This part joins a laser tag target to a quadcopter's belly, closes the target's housing as its lid, and takes the landings.

Datum: underside of the belly plate at the craft's centre, x across, y toward the tail, in mm.
- The plate has M3 threads at (0, ±18), reached from below once the housing is off. Screw heads 1.7 high lie beneath it at (±9.7, ±11.1) and (±15.25, ±15.25), and washers 10.5 across and 4.7 high at (±21.8, ±20.2). The frame is stiffest near x = ±21, y = ±12, where the plate's edge lies at about x = ±24.
- The housing's rim lies 13.8 below the datum and rises 9 degrees toward the nose. It is 55 wide, 69 over its ears, and runs from y = -40.3 to 21.5. Its nose, with 2 mm chamfers, is 35 wide as far as y = -19.5 and widens at 45 degrees to the full 55 at y = -9.7. The rear corner at +x is cut away beyond x = 16.5, y = 18. M3 screws come up square to it at (0, -29.4) and (±30.5, -0.8), and stand 6 above the rim. Round each screw the rim carries a 45 degree cone, 5.7 across its foot and 0.6 high.
- A battery strap 20 wide crosses at y = 0 and pulls up on each side.

A landing puts 300 N on any one of the three screws. Keep it light. We make 300 a year.

Landing load should press a printed part, because layers part easily under tension. Two upright webs, 3 mm thick, therefore stand at y = ±12.2 and end in four feet at the frame's stiff spots. About 15.5 mm² of a front foot bears on the plate, so even 300 N on one alone gives 19 MPa. Between the feet the webs stop 2.2 mm short of the plate and clear the screw heads.

The part is printed solid in PETG, since a mould for this tilted shape won't pay at 300 a year. Two 10 mm pillars take the M3 screws on 3.5 mm seats, through 6.2 mm bores open from below.

The lid is 1.6 mm thick. Its three bosses hold brass inserts on a shoulder, so the screws pull them into the plastic and not out of it. Conical recesses centre the housing. Rails join the ears to the webs, and two gussets brace the rear web below the washers. On each side a bridge 2.8 mm thick holds the strap.

The model, in CadQuery:

```python
"""Module mount, drawn in the housing's frame: z = 0 is the housing's outer bottom face, 14 below its rim, and z runs square to the rim.
The brief's datum lies at (0, -4.4, 27.6) here, and the belly plate rises 9 degrees toward the tail."""

import math
import cadquery as cq

LOWER_Z = 31
M3_HOLE = 3.2
MOUNT_Y = 18
MOUNT_GRIP = 3.5
MODULE_TILT = 9
NOSE_W, NOSE_FRONT, NOSE_CHAMFER, SHOULDER_Y, BODY_W, BODY_REAR, NOTCH_X, NOTCH_Y = 35, -43, 2, -22, 55, 19.5, 16.5, 16
EAR_W = 69
EAR_L = 10.5
EAR_Y = -3
SCREW_X = 30.5
FRONT_SCREW_Y = -32
HOUSING_H = 14
LID_T = 1.6
EAR_R = 0.8
SHOULDER_BLEND = 1
INSERT_D, INSERT_L, INSERT_FLOOR, INSERT_BOSS, M3_CLEAR = 4, 3, 2, 7.6, 3.4
CONE_PILOT = 5.7
CONE_PILOT_PLAY = 0.15
WEB_Y, WEB_T, FRONT_WEB_X, WEB_X, FOOT_X, HEAD_ROOM, RAIL_W = 12.2, 3, 25, 26.5, 18.6, 2.2, 3.6
PILLAR_D, PILLAR_BORE, GUSSET_T, GUSSET_X, GUSSET_DROP = 10, 6.2, 2.4, 23.2, 5
TUNNEL_H, TUNNEL_LEAD, BRIDGE_W, BRIDGE_T = 6, 1, 6, 2.8  # the strap is drawn tight under a bridge on each side
LID_TOP = HOUSING_H + LID_T
MODULE_SCREWS = [(0, FRONT_SCREW_Y), (-SCREW_X, EAR_Y), (SCREW_X, EAR_Y)]
ON_FLOOR = (True, True, False)


def pair(x, y):
    return [(-x, y), (x, y)]


MOUNT_BOLTS = [(0, -MOUNT_Y), (0, MOUNT_Y)]


def outline(corners):
    """A polygon through (x, y, radius) corners."""
    points = [(x, y) for x, y, radius in corners]
    sketch = cq.Sketch().polygon(points + points[:1])
    for x, y, radius in corners:
        if radius:
            sketch = sketch.vertices(cq.selectors.NearestToPointSelector((x, y, 0))).fillet(radius).reset()
    return sketch


def both_sides(half):
    """Corners at x >= 0, and their mirror images."""
    return half + [(-x, y) for x, y in reversed(half) if x]


def module_plan(radius=0.0):
    """The housing's corners without its ears."""
    nose, body = NOSE_W / 2, BODY_W / 2
    side = [
        (nose - NOSE_CHAMFER, NOSE_FRONT, 0),
        (nose, NOSE_FRONT + NOSE_CHAMFER, 0),
        (nose, SHOULDER_Y, radius),
        (body, SHOULDER_Y + body - nose, 0),
    ]
    rear = [(body, NOTCH_Y, 2), (NOTCH_X, NOTCH_Y, radius), (NOTCH_X, BODY_REAR, 0), (-body, BODY_REAR, 0)]
    return side + rear + [(-x, y, r) for x, y, r in reversed(side)]


def make_lid():
    plate = cq.Workplane("XY", origin=(0, 0, HOUSING_H)).placeSketch(outline(module_plan(radius=SHOULDER_BLEND))).extrude(LID_T)
    ears = (
        cq.Workplane("XY", origin=(0, EAR_Y, HOUSING_H))
        .box(EAR_W, EAR_L, LID_T, centered=ON_FLOOR)
        .edges("|Z")
        .fillet(EAR_R)
    )
    return plate.union(ears)


def tilted(body):
    """Moves a body drawn square to the belly plate into the housing's frame."""
    drop = BODY_REAR * math.sin(math.radians(MODULE_TILT))
    return body.translate((0, 0, -drop)).rotate((0, 0, 0), (1, 0, 0), MODULE_TILT)


def make_module_mount():
    """The housing's lid. Two webs and two screwed pillars bear on the lower plate; rails tie the ears to the webs, and bridges between these take the strap."""
    seat, under, boss_top = LOWER_Z - MOUNT_GRIP, LID_TOP + TUNNEL_H, HOUSING_H + INSERT_FLOOR + INSERT_L
    gusset = [(WEB_Y, 0), (2 * MOUNT_Y, 0), (WEB_Y + WEB_T / 2, LOWER_Z - GUSSET_DROP), (WEB_Y, LOWER_Z - GUSSET_DROP)]
    bridge = [(-BRIDGE_W, 0), (-TUNNEL_LEAD, 0), (0, TUNNEL_LEAD), (0, BRIDGE_T), (-BRIDGE_W, BRIDGE_T)]

    # all above the lid
    strap_bridge = cq.Workplane("XZ", origin=(WEB_X, 0, under)).polyline(bridge).close().extrude(BODY_REAR, both=True)
    rails = (
        cq.Workplane("XY")
        .pushPoints(pair((BODY_W - RAIL_W) / 2, 0))
        .box(RAIL_W, 2 * BODY_REAR, boss_top, centered=ON_FLOOR)
    )
    between_webs = cq.Workplane("XY").box(EAR_W, 2 * WEB_Y, LOWER_Z, centered=ON_FLOOR)
    mount = rails.union(strap_bridge).union(strap_bridge.mirror("YZ")).intersect(tilted(between_webs))

    for end, half in ((-1, FRONT_WEB_X), (1, WEB_X)):
        web = [(half, 0), (half, LOWER_Z), (FOOT_X, LOWER_Z), (FOOT_X - HEAD_ROOM, LOWER_Z - HEAD_ROOM)]
        mount = mount.union(tilted(
            cq.Workplane("XZ", origin=(0, end * WEB_Y, 0)).polyline(both_sides(web)).close().extrude(WEB_T / 2, both=True)
        ))
    for side in (-1, 1):
        mount = mount.union(tilted(
            cq.Workplane("YZ", origin=(side * GUSSET_X, 0, 0)).polyline(gusset).close().extrude(GUSSET_T / 2, both=True)
        ))

    # the housing's outline, carried up square to the belly plate
    tilt = math.radians(MODULE_TILT)
    plan = outline(module_plan()).faces().val().moved(cq.Location((0, 0, LID_TOP)))
    envelope = cq.Solid.extrudeLinear(plan, cq.Vector(0, -LOWER_Z * math.sin(tilt), LOWER_Z * math.cos(tilt)))
    mount = mount.intersect(cq.Workplane(obj=envelope))

    pillars = cq.Workplane("XY").pushPoints(MOUNT_BOLTS).circle(PILLAR_D / 2).extrude(LOWER_Z)
    # a rib from the front screw to its pillar
    rib = cq.Workplane("XY", origin=(0, FRONT_SCREW_Y, 0)).box(INSERT_BOSS - 1, PILLAR_D, boss_top, centered=(True, False, False))
    below = cq.Workplane("XY", origin=(0, 0, HOUSING_H)).rect(2 * EAR_W, 2 * EAR_W).extrude(-2 * HOUSING_H)
    mount = mount.union(tilted(pillars)).union(rib).cut(below).union(make_lid())

    bosses = (
        cq.Workplane("XY", origin=(0, 0, HOUSING_H))
        .pushPoints(MODULE_SCREWS)
        .circle(INSERT_BOSS / 2)
        .extrude(INSERT_FLOOR + INSERT_L)
    )
    mount = mount.union(bosses)
    screw_hole = (
        cq.Workplane("XZ")
        .polyline([
            (0, 0),
            (CONE_PILOT / 2 + CONE_PILOT_PLAY, 0),
            (M3_HOLE / 2, (CONE_PILOT - M3_HOLE) / 2 + CONE_PILOT_PLAY),
            (M3_HOLE / 2, INSERT_FLOOR),
            (INSERT_D / 2, INSERT_FLOOR),  # the screw draws the insert onto this shoulder
            (INSERT_D / 2, INSERT_FLOOR + INSERT_L),
            (0, INSERT_FLOOR + INSERT_L),
        ])
        .close()
        .revolve(360, (0, 0, 0), (0, 1, 0))
    )
    for x, y in MODULE_SCREWS:
        mount = mount.cut(screw_hole.translate((x, y, HOUSING_H)))

    for diameter, depth in ((PILLAR_BORE, seat), (M3_CLEAR, LOWER_Z)):
        mount = mount.cut(tilted(cq.Workplane("XY").pushPoints(MOUNT_BOLTS).circle(diameter / 2).extrude(depth)))
    return mount


result = make_module_mount()
```
